- Mechanical end stop for a robot's elbow, fixed to the upper arm; lugs on the elbow housing strike it at both ends of travel.
- Datum: elbow axis and a flat seat on the arm, left as cast. The seat carries the block from one pad to about 8° past the block's centreline; the rest overhangs, with the other pad.
- The housing sweeps past 26 mm from that seat, so nothing may stand higher.
- The arm's hub, 88 mm in radius, lies inside the block.
- Two rubber pads, 26 × 22 × 14 mm, each on two M4 screws 12 mm apart in the radial direction. They are centred 119 mm from the axis and 12 mm above the seat, on radial planes 28° either side of the block's centreline.
- Blow on one pad: estimated at 31 to 40 kN.
- Holes in the arm's aluminium seat are drilled in a jig and scatter by about 0.1 mm.
- 500 needed each year.

The two pads sit on radial planes 56° apart, so a solid arc between them carries the blow from either pad to the dowels in the arm. I mill it from flame-cut C45 plate: 30 mm wide, from 104 to 134 mm radius, which clears the hub by about 16 mm.

Its height is 24 mm, 2 mm under the passing elbow housing. The two M8 heads are therefore sunk in 9 mm counterbores. The screws clamp the block; two hardened 16 × 40 mm dowels, half their length in the arm, take the blow and keep the block from turning. They stand 18° either side of the centreline, with the screws 6° either side.

Two 10 × 28 mm dowels would fit on the short seat, but only 29 mm apart. A blow on the overhanging pad passes 38 mm from the farther one, so the nearer one would get 1.36 times the blow, 42 to 54 kN, and I estimate that it bears about 22. At 18° the dowels are 74 mm apart and the blow passes 36 mm from the farther one. Even if the nearer one takes all the push along the line between them, it gets 1.01 times the blow, about 40 kN at worst. With 2.3 times the bearing area it bears about 50.

The second dowel stands beyond the present seat. I therefore ask the arm's designer to run the seat on under the block from 8° to 28° past the centreline, about 42 mm, with a boss behind it that makes the metal at least 26 mm thick and leaves 10 mm round each dowel. The arm's screw and dowel holes move to match, and the block fits only an arm that has them.

The dowel holes are 16.2 mm, which takes up the scatter of the arm's holes without fitting each block by hand. Each end face has two M4 threads, 9 mm deep, for its pad.

CAD program (build123d, mm):

```python
"""Elbow stop."""

import math
from collections import namedtuple
from functools import cache
from build123d import *

X, Y, Z = Vector(1, 0, 0), Vector(0, 1, 0), Vector(0, 0, 1)
Holes = namedtuple("Holes", "at out d depth pitch through head ream", defaults=(0, False, None, False))  # head: counterbore (d, height above at)
Seat = namedtuple("Seat", "at out steps island", defaults=(0,))  # a stepped bore: (diameter, depth below at), each step but a spot face with a lead-in
Flat = namedtuple("Flat", "at out w h r high island", defaults=(0,))  # a milled face; island: a spigot left standing on it
PITCH = {3: 0.5, 4: 0.7, 5: 0.8, 6: 1, 8: 1.25, 10: 1.5}
CLEARANCE = {3: 3.4, 4: 4.5, 5: 5.5, 6: 6.6, 8: 9, 10: 11, 16: 18}
LEAD_IN = 0.5
SPOT_FACE = 2
DOWEL = (16, 40)  # half its length stands in the arm


def facing(at, out):
    """The plane through at that looks along out."""
    return Plane(origin=at, x_dir=Y if abs(out.X) > 0.01 else X, z_dir=out)


def polar(r, angle):
    return r * math.cos(math.radians(angle)), r * math.sin(math.radians(angle))


def tapped(at, out, size, depth, through=False, pitch=None):
    return Holes([Vector(p) for p in at], out, size, depth, pitch or PITCH[size], through)


def clear(at, out, size, depth, head=None):
    return Holes([Vector(p) for p in at], out, CLEARANCE[size], depth, through=True, head=head)


CORNERS = [(1, 1), (-1, 1), (-1, -1), (1, -1)]
SMALL_PAD = (26, 22, 12, 14)
STOP_DOWEL = DOWEL[1] / 2 + 0.5


def pad_threads(r, half, z, pad, lean=0):
    """Two threads in each end of an arc-shaped block; lean: by how much its ends are turned from the radius."""
    return {name: tapped([Vector(*polar(r, hand * half), z) + polar(i * pad[2] / 2, hand * (half + lean)) for i in (-1, 1)], Vector(*polar(1, hand * (half + lean + 90))), 4, 9)
            for name, hand in (("pads", -1), ("far_pads", 1))}


STOP_3_R = 119
STOP_3_W = 30
STOP_3_H = 24
STOP_3_HALF = 28
STOP_3_SCREWS = (-6, 6)
STOP_3_DOWELS, STOP_3_PLAY = (-18, 18), 0.2  # two, set wide apart, keep the block from turning; the play takes up the scatter of the arm's jig
STOP_3 = dict(
    screws=clear([(*polar(STOP_3_R, a), 15) for a in STOP_3_SCREWS], Z, 8, 15, (14, 9)),
    dowels=Holes([Vector(*polar(STOP_3_R, a)) for a in STOP_3_DOWELS], -Z, DOWEL[0] + STOP_3_PLAY, STOP_DOWEL),
    **pad_threads(STOP_3_R, STOP_3_HALF, STOP_3_H / 2, SMALL_PAD))
CUT = Mode.SUBTRACT


def outline(corners):
    """A face inside corners (x, y, size): a positive size rounds the corner, a negative one chamfers it."""
    spots, edges, ends = [Vector(c[0], c[1]) for c in corners], [], []
    for k, corner in enumerate(corners):
        here, size = spots[k], corner[2] if len(corner) > 2 else 0
        back, on = (spots[k - 1] - here).normalized(), (spots[(k + 1) % len(spots)] - here).normalized()
        half = math.radians(back.get_angle(on)) / 2
        reach = size / math.tan(half) if size > 0 else -size
        ends.append((here + back * reach, here + on * reach, here + (back + on).normalized() * (size / math.sin(half) - size) if size > 0 else None))
    for k, (start, end, middle) in enumerate(ends):
        if (start - ends[k - 1][1]).length > 1e-5:
            edges.append(Edge.make_line(ends[k - 1][1], start))
        if (end - start).length > 1e-5:
            edges.append(Edge.make_line(start, end) if middle is None else Edge.make_three_point_arc(start, middle, end))
    return Face(Wire(edges))


def rect(w, h, r=0, at=(0, 0)):
    return [(at[0] + i * w / 2, at[1] + j * h / 2, r) for i, j in CORNERS]


def arc(centre, r, start, end):
    """Corners that run round a circle from one angle to another."""
    step = (end - start) / 3
    return [(centre[0] + x, centre[1] + y, r) for x, y in (polar(r / math.cos(math.radians(step / 2)), start + (k + 0.5) * step) for k in range(3))]


def sector(inner, outer, start, end):
    """Corners of a piece of a ring."""
    return [polar(outer, start), *arc((0, 0), outer, start, end), polar(outer, end), polar(inner, end), *arc((0, 0), inner, end, start), polar(inner, start)]


def turned(profile, at=(0, 0, 0), along=Z):
    """A profile of (radius, height) revolved."""
    return Solid.revolve(Plane.XZ * outline(profile), 360, Axis.Z).transform_shape(facing(at, along).reverse_transform)


def prism(corners, plane, height, slope=0, edge=0):
    """An outline extruded from a plane, with draft and a rounded far edge."""
    way = plane.z_dir * math.copysign(1, height)
    solid = Solid.extrude(plane * outline(corners), way * abs(height))
    if slope:
        solid = solid.draft([f for f in solid.faces() if abs(f.normal_at().dot(way)) < 0.5], Plane(plane.origin, z_dir=way), slope)
    return solid.fillet(edge, solid.faces().sort_by(Axis(plane.origin, way))[-1].edges()) if edge else solid


def cutters(feature):
    """What the machine takes away for one feature."""
    if isinstance(feature, Flat):
        plane = facing(feature.at, feature.out)
        disc = feature.w == feature.h == 2 * feature.r
        room = Solid.make_cylinder(feature.r, feature.high + 0.5, plane) if disc else prism(rect(feature.w, feature.h, feature.r), plane, feature.high + 0.5)
        return [room.cut(Solid.make_cylinder(feature.island / 2, feature.high + 1, plane)) if feature.island else room]
    if isinstance(feature, Seat):
        profile, top = [], 0
        for d, depth in feature.steps:
            profile += [(d / 2 + LEAD_IN, -top), (d / 2, -top - LEAD_IN)] * (depth > SPOT_FACE) + [(d / 2, -depth)]
            top = depth
        return [turned([(feature.island / 2, 0.5), (profile[0][0], 0.5), *profile, (feature.island / 2, -top)], feature.at, feature.out)]
    r, depth = feature.d / 2, feature.depth + 0.5 * feature.through
    profile = [(0, feature.head[1] + 0.5), (feature.head[0] / 2, feature.head[1] + 0.5), (feature.head[0] / 2, 0), (r, 0)] if feature.head else [(0, 0.5), (r, 0.5)]
    profile += [(r, -depth)]
    if feature.pitch and not feature.through:  # the tap drill runs on by two pitches
        core, depth = r - feature.pitch / 2, depth + 2 * feature.pitch
        profile += [(core, -feature.depth), (core, -depth)]
    hole = turned(profile + [(0, -depth)])
    return [hole.moved(facing(p, feature.out).location) for p in feature.at]


def machine(features):
    """Cuts a piece's faces and seats, then its holes."""
    for feature in features.values():
        if not isinstance(feature, Holes):
            add(cutters(feature), mode=CUT)
    add([tool for feature in features.values() if isinstance(feature, Holes) for tool in cutters(feature)], mode=CUT)


def arc_stop(r, wide, high, cuts):
    with BuildPart() as stop:
        extrude(outline(sector(r - wide / 2, r + wide / 2, -45, 45)), high, Z)
        for end in (cuts["pads"], cuts["far_pads"]):
            split(bisect_by=Plane(end.at[0], z_dir=-end.out))
        machine(cuts)
    return stop.part


@cache
def make_elbow_stop():
    return arc_stop(STOP_3_R, STOP_3_W, STOP_3_H, STOP_3)


result = make_elbow_stop()
```
